Three of a drone's four servos lie on their sides in open pockets in the wings and fin. Each needs a lid that also holds the servo down: 300 a year.

Take the output shaft as datum, with x along the case and z along the shaft from the case's top. The pocket's recess spans x −29.2 to 15.2 and z −26.2 to 13.2. The servo's flank lies 6 mm from the shaft's axis, level with the recess's floor once the foam behind it is squeezed by 0.6 mm. Bosses for 2.2 mm tapping screws stand at x −20 and 11.5, both at z −13. In the wings, the servo's plug lies loose at x −25.

A 13 mm arm, 2 mm thick and up to 6 mm wide, sticks out through the lid at z 6 and swings up to about 40° each way. The outside is in the airstream and meets wet grass.

A flat plate is enough, since the servo's flank is level with the recess's floor: screwed down, the plate rests on the case and keeps the foam squeezed. It is 1 mm of PA12, sintered lying flat, and one shape fits all three places.

At 44 × 39 mm it fills the recess with 0.2 mm of play all round and covers the plug beside the case. The arm's slot is 22 × 5.5 mm. Where the arm crosses the plate, 6 to 7 mm from the shaft, 40° of swing carries its edge about 9 mm sideways, so 11 mm each way clears it. The width leaves 1.75 mm on each side of the arm.

Two 2.4 mm holes pass the screws. They lie near the case's middle height, on both sides of the servo, so the plate presses evenly on the foam. Corners are rounded by 1.5 mm.

The part in FreeCAD (millimetres):

```python
"""Servo cover. x and z are the brief's; y = 0 is the middle of the plate's thickness, 6.5 mm out from the shaft's axis."""

import FreeCAD as App
import Part
from FreeCAD import Vector

LINK_T = 2
ARM_Z = 6
COVER_X, COVER_Z, COVER_T, COVER_SCREWS = (-29, 15), (-26, 13), 1, [(-20, -13), (11.5, -13)]


def rounded_plate(x, z, width, height, thickness, radius):
    """A plate centred on (x, 0, z), with its four corners rounded along y."""
    box = Part.makeBox(width, thickness, height, Vector(x - width / 2, -thickness / 2, z - height / 2))
    corners = [e for e in box.Edges if e.BoundBox.YLength > thickness / 2]
    return box.makeFillet(radius, corners)


lid = rounded_plate(sum(COVER_X) / 2, sum(COVER_Z) / 2,
                    COVER_X[1] - COVER_X[0], COVER_Z[1] - COVER_Z[0], COVER_T, 1.5)
lid = lid.cut(rounded_plate(0, ARM_Z, 22, LINK_T + 3.5, 3 * COVER_T, 1))
for x, z in COVER_SCREWS:
    lid = lid.cut(Part.makeCylinder(1.2, 2 * COVER_T, Vector(x, -COVER_T, z), Vector(0, 1, 0)))

result = lid
Part.show(result)
```
